Four of these stand between two steel decks in a robot's body, 146 mm apart between their faces, at the corners of a rectangle of 220 x 190 mm; each deck is 3 mm thick and has a 5.5 mm hole on the upright's axis. Together they carry about 15 kg of structure and 15 kg of goods, and must hold against a sideways push of 100 N that acts 570 mm above the lower deck. A hose and its bushing come to 10.5 mm from one upright's axis, along the rectangle's long side; elsewhere 20 mm are free round each axis. The place is dry, and at 8,000 a year the part should cost little more than its material.

The push decides the load: 100 x 0.57 = 57 N m over 190 mm is 300 N on two uprights, or 150 N of pull on each. The weight adds only some 75 N of pressure. Any section that takes a screw in its end is strong enough, so price settles the choice.

I take the common slotted aluminium profile of 20 x 20 mm. It comes with a 4.2 mm hole through its core, which is the right size for an M5 thread, so nothing has to be drilled. The piece is sawn to 146 mm and tapped 14 mm deep at both ends.

A 12 mm screw through the 3 mm deck has 9 mm of thread in the aluminium, nearly two diameters. The push also bends the uprights, as nothing braces the frame: 25 N on each, over half its length, 73 mm, is 1.8 N m at each end. The screw sits 10 mm from the end's edge, so this adds 180 N to its pull. The 330 N in all are still little for that thread. The square ends, 20 mm wide, stand flat on the decks and keep the frame from leaning. The flat sides lie 10 mm from the axis and just pass the bushing; the corners reach 13.5 mm, inside the free 20 mm.

The part in CadQuery (millimetres):

```python
"""Lower upright."""

import math
import cadquery as cq

DECK_T = 3
THREAD_DEEP = 14  # M5, in both ends
DECK_Z = 226
DRIVE_DECK_Z = 375
PROFILE, PROFILE_SLOT, PROFILE_CORE = 20, 6, 4.2  # 20 x 20 slotted section


def sin(degrees):
    return math.sin(math.radians(degrees))


def cos(degrees):
    return math.cos(math.radians(degrees))


def profile_outline():
    """Corners of the slotted section, a quarter at a time."""
    edge, slot = PROFILE / 2, PROFILE_SLOT / 2
    lip, web = edge - 1.8, 3.9
    half = [(edge - 1, -edge), (edge, 1 - edge), (edge, -slot), (lip, -slot), (lip, -5.5), (web + 2.8, -5.5), (web, -2.7)]
    side = half + [(x, -y) for x, y in half[:1:-1]]
    return [(round(x * cos(a) - y * sin(a), 3), round(x * sin(a) + y * cos(a), 3)) for a in range(0, 360, 90) for x, y in side]


length = DRIVE_DECK_Z - DECK_Z - DECK_T

result = (
    cq.Workplane("XY")
    .polyline(profile_outline())
    .close()
    .extrude(length)
    .faces(">Z")
    .workplane(origin=(0, 0, 0))
    .hole(PROFILE_CORE)
    .faces(">Z")
    .workplane(origin=(0, 0, 0))
    .hole(5, THREAD_DEEP)
    .faces("<Z")
    .workplane(origin=(0, 0, 0))
    .hole(5, THREAD_DEEP)
)
```
